Design the pinion that a hand knob turns to drive a rack 55 mm in little more than one turn.

The rack is 6 mm wide, module 0.8, 20°. Its pitch line runs 8.15 mm below the pinion's axis, including 0.15 mm of allowance for a printed housing. The housing's roof is 9.25 mm above the axis.

The shaft is 5.97 mm across, with a 2 mm cross hole 6.5 mm from the rack's middle plane, on the knob's side. With the rack drawn back, this hole stands square to the pitch line, in line with the middle of a rack tooth. Lengthwise, a bush flange stands 9.5 mm from that plane on the knob's side. On the other side a wave spring, 10 mm outside and 7 mm inside, presses at 3.5 mm.

Work load at the teeth is 200 N. A user forcing the knob against its stop applies 3 N m. Grease and some grit. 25 needed each year.

A pitch radius of 8 mm gives 20 teeth and 50.3 mm a turn, so full feed takes 394°. The tip diameter is 17.6 mm, which clears the roof by 0.45 mm.

Forcing the knob puts 3 / 0.008 = 375 N on a tooth: 375 / (6 x 0.8 x 0.32) = 244 MPa at its root. 42CrMo4 stands that without case hardening, where brass would be near its limit.

The teeth are 7 mm wide and overlap the rack by 0.5 mm on each side. A hub 6 mm long fills the space to the bush flange and carries the 2 mm cross hole at its middle, clear of the teeth and in line with a tooth gap. At 11 mm across it leaves 2.5 mm of wall round the bore and lies below the tooth roots, so the hob can run out over it. The bore is reamed to 6 mm and chamfered at both ends.

The model, in FreeCAD:

```python
"""Feed pinion. Teeth from z = 0 up, the hub below, toward the knob.

z = 0 lies 3.5 mm from the rack's middle plane, on the knob's side.
"""

import math

import FreeCAD as App
import Part
from FreeCAD import Vector

CHAMFER = 0.3  # of machined fits
MODULE = 0.8
PRESSURE_ANGLE = 20
BACKLASH = 0.05  # taken off each tooth
PITCH = math.pi * MODULE
FEED_TEETH, FEED_W = 20, 7  # the pinion behind the knob
FEED_HUB_D, FEED_HUB_L = 11, 6
SHAFT_D = 6
HUB_PIN_D = 2


def barrel(d, start, end):
    """A cylinder from one point to another."""
    way = end - start
    return Part.makeCylinder(d / 2, way.Length, start, way)


def countersink(d, mouth, way, to_d=0):
    """A cone of 90 degrees, d across at the mouth of a hole that runs that way."""
    return Part.makeCone(d / 2, to_d / 2, (d - to_d) / 2, mouth, way)


def bore(shape, d, mouth, end, lead_in):
    """A hole with a chamfered mouth."""
    shape = shape.cut(barrel(d, mouth, end))
    return shape.cut(countersink(d + 2 * lead_in, mouth, end - mouth, d))


def tip_diameter(teeth, shift=0):
    return MODULE * (teeth + 2 + 2 * shift)


def gear_outline(teeth, shift=0):
    """The face of an involute spur gear with a tooth on +x."""
    pressure = math.radians(PRESSURE_ANGLE)
    pitch_r, tip_r = MODULE * teeth / 2, tip_diameter(teeth, shift) / 2
    base_r, root_r = pitch_r * math.cos(pressure), tip_r - 2.25 * MODULE
    thickness = PITCH / 2 + 2 * shift * MODULE * math.tan(pressure) - BACKLASH
    low_r = max(base_r, root_r)

    def half_angle(r):
        roll = math.acos(min(1, base_r / r))
        return thickness / (2 * pitch_r) + math.tan(pressure) - pressure - math.tan(roll) + roll

    def polar(r, angle):
        return Vector(r * math.cos(angle), r * math.sin(angle), 0)

    def flank(middle, side):
        edges = []
        if low_r > root_r:
            line = Part.LineSegment(polar(root_r, middle + side * foot), polar(low_r, middle + side * foot))
            edges.append(line.toShape())
        curve = Part.BSplineCurve()
        curve.interpolate([polar(r, middle + side * half_angle(r)) for r in radii])
        edges.append(curve.toShape())
        return edges

    radii = [low_r + (tip_r - low_r) * (k / 4) ** 1.5 for k in range(5)]
    step, foot = 2 * math.pi / teeth, half_angle(low_r)
    edges = []
    for middle in (k * step for k in range(teeth)):
        edges += flank(middle, -1)
        edges.append(Part.Arc(*[polar(tip_r, middle + side * half_angle(tip_r)) for side in (-1, 0, 1)]).toShape())
        edges += flank(middle, 1)[::-1]
        edges.append(Part.Arc(*[polar(root_r, middle + angle) for angle in (foot, step / 2, step - foot)]).toShape())
    return Part.Face(Part.Wire(edges))


outline = gear_outline(FEED_TEETH).rotated(Vector(0, 0, 0), Vector(0, 0, 1), 180 / FEED_TEETH)
pinion = outline.extrude(Vector(0, 0, FEED_W))

hub = barrel(FEED_HUB_D, Vector(0, 0, -FEED_HUB_L), Vector(0, 0, 0))
hub = hub.makeChamfer(CHAMFER, [e for e in hub.Edges if abs(e.BoundBox.ZMax + FEED_HUB_L) < 0.01])
pinion = pinion.fuse(hub).removeSplitter()

pinion = bore(pinion, SHAFT_D, Vector(0, 0, -FEED_HUB_L), Vector(0, 0, FEED_W), CHAMFER)
pinion = pinion.cut(countersink(SHAFT_D + 2 * CHAMFER, Vector(0, 0, FEED_W), Vector(0, 0, -1), SHAFT_D))
pinion = pinion.cut(
    barrel(HUB_PIN_D, Vector(-FEED_HUB_D, 0, -FEED_HUB_L / 2), Vector(FEED_HUB_D, 0, -FEED_HUB_L / 2))
)

result = pinion
Part.show(result)
```
